Design the vacuum chamber of a robot gripper for goods up to 10 kg. Datum: centre of its back; x across, y along, z toward the goods.

- Foam pad, glued on at z = 50: 130 x 400 mm, with 33 holes of 26 mm, three by eleven, at 40 x 36 mm pitch. Goods often leave some holes uncovered.
- Bracket on the back: M6 screws at x = 0 and 50, y = -6 and 34.
- Ejector on the back: M5 screws at (0, 92) and (0, 172); 12 mm suction port at (-26, 132). It draws 350 l/min at most.
- A cover with a flat seal closes each end, held by eight M4 screws: x = ±14 and ±38 at z = 5, x = ±20 and ±59 at z = 45.
- Working vacuum: 0.6 bar below atmosphere. A blow-off valve on one cover frees the goods; if it is left on, the chamber stands 1.1 bar above atmosphere.
- Low weight; 3,000 a year.

One constant section can hold the chamber and all its screw places, so I extrude it in 6063-T6, saw it to 400 mm and anodise it.

The walls are 3.5 mm. The blow-off loads them more than the vacuum does: across the 123 mm span of the face, 0.11 MPa gives about 0.11 × 123² / 2 / 3.5² = 68 MPa at the edges, which this alloy bears well.

A spine, 12 mm wide and 17 mm high, runs along the middle of the back. It takes the M5 and M6 threads at x = 0 as blind holes, so the chamber stays airtight. At x = 50 the wall is too thin for a thread; a T-slot with nuts serves there, and a second one lies opposite. Round beads in the corners and along the walls take the covers' M4 threads.

Behind each foam hole is a 0.8 mm throttle. An uncovered one leaks about 0.5 mm² × 0.2 l/s per mm² = 0.1 l/s, or 6 l/min, so the ejector can keep the vacuum for the others while a few are open.

The model, in build123d:

```python
"""Gripper body."""

import math
from functools import cache
from build123d import *

PITCH = {2.5: 0.45, 3: 0.5, 4: 0.7, 5: 0.8, 6: 1, 8: 1.25, 16: 2}
TAP_DEPTH = {3: 7.5, 4: 9.5, 5: 11, 6: 13.5}
DRILL_POINT = 140
ISO_M = 6
GRIP_L = 400
GRIP_W = 130
GRIP_H = 50
GRIP_WALL = 3.5
GRIP_SHIFT = -14
SLOT_X, SLOT_MOUTH, SLOT_W, SLOT_H = 50, 7, 13, 8
SPINE_W, SPINE_H, SPINE_TAP = 12, 17, 11.5  # its blind threads leave the vacuum chamber shut
COVER_SCREWS = [(x, 5) for x in (-38, -14, 14, 38)] + [(x, GRIP_H - 5) for x in (-59, -20, 20, 59)]
COVER_M = 4
COVER_TAP = 12
BEAD_R = 4.5
CELL_PITCH = (40, 36)
CELLS = (3, 11)
THROTTLE = 0.8
BRACKET_PAIR = 20
EJECTOR_Y = 132
EJECTOR_PITCH = 80
EJECTOR_M = 5
PORT_X = -26
PORT_D = 12


def tan(degrees):
    return math.tan(math.radians(degrees))


def grid(pitch, counts):
    return [((i - (counts[0] - 1) / 2) * pitch[0], (k - (counts[1] - 1) / 2) * pitch[1]) for i in range(counts[0]) for k in range(counts[1])]


FLIP = Rot(180, 0, 0)


def outline(*corners, plane=Plane.XY):
    """A closed sketch. A corner's third number is its chamfer, or its radius if negative."""
    points, rounds = [], []
    for before, here, after in zip(corners[-1:] + corners[:-1], corners, corners[1:] + corners[:1]):
        at, size = Vector(here[:2]), here[2] if len(here) > 2 else 0
        points += [at + (Vector(p[:2]) - at).normalized() * size for p in (before, after)] if size > 0 else [at]
        rounds += [(at, -size)] * (size < 0)
    if sum(p.cross(q).Z for p, q in zip(points, points[1:] + points[:1])) < 0:
        points.reverse()
    with BuildSketch(plane) as sketch:
        Polygon(*points, align=None)
        for at, radius in rounds:
            fillet(sketch.vertices().sort_by_distance(at)[0], radius)
    return sketch.sketch


def section(*corners):
    """Half the section of a round piece, as (radius, z)."""
    return outline(*corners, plane=Plane.XZ)


def drill_depth(m, depth):
    return depth + 2 * PITCH[m]


@cache
def tapped(m, depth=None):
    """A blind thread down from z = 0, with its tap drill."""
    depth, core = depth or TAP_DEPTH[m], (m - PITCH[m]) / 2
    floor = drill_depth(m, depth)
    with BuildPart() as hole:
        revolve(section((0, 0), (m / 2, 0), (m / 2, -depth), (core, -depth), (core, -floor), (0, -floor - core / tan(DRILL_POINT / 2))), Axis.Z)
    return hole.part


CELL_PLACES = grid(CELL_PITCH, CELLS)
SLOT_SCREWS, BACK_SCREWS = ([(x, y - GRIP_SHIFT) for y in (-BRACKET_PAIR, BRACKET_PAIR)] for x in (SLOT_X, 0))
EJECTOR_SCREWS = [(0, EJECTOR_Y + y) for y in (-EJECTOR_PITCH / 2, EJECTOR_PITCH / 2)]


def gripper_profile():
    """One vacuum chamber, with two T-slots and a spine in its back, and beads for the covers' screws."""
    w = GRIP_WALL
    with BuildSketch() as chamber:
        with Locations((0, GRIP_H / 2)):
            Rectangle(GRIP_W - 2 * w, GRIP_H - 2 * w)
        with Locations((-SLOT_X - 5, 0), (SLOT_X + 5, 0)):
            Rectangle(SLOT_W + 16, 2 * (SLOT_H + 6), mode=Mode.SUBTRACT)
        RectangleRounded(SPINE_W, 2 * SPINE_H, 2, mode=Mode.SUBTRACT)
        with Locations(*COVER_SCREWS):
            Circle(BEAD_R, mode=Mode.SUBTRACT)
    with BuildSketch() as profile:
        with Locations((0, GRIP_H / 2)):
            RectangleRounded(GRIP_W, GRIP_H, 3)
        add(chamber.sketch, mode=Mode.SUBTRACT)
        with Locations((-SLOT_X, 3 + SLOT_H / 2), (SLOT_X, 3 + SLOT_H / 2)):
            RectangleRounded(SLOT_W, SLOT_H, 0.5, mode=Mode.SUBTRACT)
        with Locations((-SLOT_X, 0), (SLOT_X, 0)):
            Rectangle(SLOT_MOUTH, 8, mode=Mode.SUBTRACT)
    return profile.sketch


def gripper_end(way):
    """An end of the gripper's body: the profile's x and y, with z along -y."""
    return Pos(0, way * GRIP_L / 2, 0) * Rot(90, 0, 0)


with BuildPart() as body:
    extrude(Plane.XZ * gripper_profile(), GRIP_L / 2, both=True)
    with Locations(*[(x, y, GRIP_H) for x, y in CELL_PLACES]):  # throttles keep the vacuum when some cells stay uncovered
        Hole(THROTTLE / 2, GRIP_WALL + 1)
    with Locations((PORT_X, EJECTOR_Y)):
        Hole(PORT_D / 2, GRIP_WALL + 2)
    for places, m in ((BACK_SCREWS, ISO_M), (EJECTOR_SCREWS, EJECTOR_M)):
        with Locations(*places):
            add(FLIP * tapped(m, SPINE_TAP), mode=Mode.SUBTRACT)
    with Locations(*[gripper_end(-1) * Pos(p) for p in COVER_SCREWS], *[gripper_end(1) * Pos(p) * FLIP for p in COVER_SCREWS]):
        add(tapped(COVER_M, COVER_TAP), mode=Mode.SUBTRACT)

result = body.part
```
